Design the piece that holds and tensions the idler of a toothed-belt drive. Four go in each machine, 1,200 a year.

Take the idler's axis at the bed's surface as datum. The pulley stands from 4 to 22 above the bed, with a 0.5 shim at each end and flanges of 22.5 diameter. It runs on a 5.99 ground pin, 26 long, which must be held at both ends. The belt leaves forward. Each of its two strands pulls up to 208 N: 110 N of tension plus half the motor's peak thrust.

Behind the pin, the bed has two M4 threads at 27, spaced ±5.5. A fixed block begins at 35; through it an M4 jack screw, 20 above the bed, draws your part backward. The screw is 30 long, and its head bears on the block's rear face, at 45. Allow 2 mm of adjustment each way.

Guide blocks pass 12 to either side of the axis, and a carriage plate passes 28 above the bed.

The pin sees 2 x 208 = 416 N, and held at one end only it would tilt the pulley. So the part is a fork, milled from 7075 bar; the hard alloy suits the pin's tight seat and a jack thread that is used again and again.

The fork is 22 wide and 27 high, 1 mm clear of the guide blocks and the carriage plate. Its gap is 19.1: pulley, two shims and 0.1 of play. The 5.97 seat is reamed through both cheeks before the gap is opened, so the two holes line up.

The back wall is 8.5 thick. The M4 x 30 jack screw ends 15 behind the pin's middle position, so 6 mm of thread engage there, 4 mm with the fork fully forward and 8 mm fully back; even 4 mm is ample for 416 N. The next longer screw, 35, would run into the pulley's flange. Upper cheek and wall carry half the pull: 208 N x 21 mm on a 22 x 8.5 section is about 17 MPa.

A 5 mm tail has two slots 9 long for the lock screws, which gives the 2 mm of adjustment each way.

The part in OpenSCAD (millimetres):

```openscad
// Tension slider. A fork that holds the idler's pin at both ends, with a slotted tail for its lock screws.

$fn = 96;

CLEAR_M4 = 4.5;
BELT_MID = 13;
PULLEY_L = 18;
SHIM_T = 0.5;
PULLEY_W = BELT_MID - PULLEY_L / 2;
PULLEY_TOP = BELT_MID + PULLEY_L / 2;
FORK_W = 22;
FORK_NOSE = 8;
FORK_WALL = [-21, -12.5];
FORK_TOP = 27;
FORK_SEAT = 5.97;
FORK_GAP = [PULLEY_W - SHIM_T, PULLEY_TOP + SHIM_T + 0.1];
SLIDER_T = 5;
SLIDER_TAIL = -33;
SLIDER_SLOT = 9;
SLIDER_SCREWS = [[-27, -5.5], [-27, 5.5]];
JACK_W = 20;
eps = 0.01;

// A box between limits in x and z, with its width centred about y = 0.
module block(xs, width, zs) {
    translate([xs[0], -width / 2, zs[0]])
        cube([xs[1] - xs[0], width, zs[1] - zs[0]]);
}

// A slot along x, by its overall length.
module slot(length, width) {
    hull()
        for (side = [-1, 1])
            translate([side * (length - width) / 2, 0])
                circle(d = width);
}

difference() {
    union() {
        block([SLIDER_TAIL, FORK_NOSE], FORK_W, [0, SLIDER_T]);
        block([FORK_WALL[0], FORK_NOSE], FORK_W, [0, FORK_TOP]);
    }

    block([FORK_WALL[1], FORK_NOSE + eps], FORK_W + 2 * eps, FORK_GAP);

    for (screw = SLIDER_SCREWS)
        translate([screw[0], screw[1], -eps])
            linear_extrude(SLIDER_T + 2 * eps)
                slot(SLIDER_SLOT, CLEAR_M4);

    translate([0, 0, -eps])
        cylinder(d = FORK_SEAT, h = FORK_TOP + 2 * eps);

    translate([FORK_WALL[0] - eps, 0, JACK_W])
        rotate([0, 90, 0])
            cylinder(d = 4, h = FORK_WALL[1] - FORK_WALL[0] + 2 * eps);
}
```
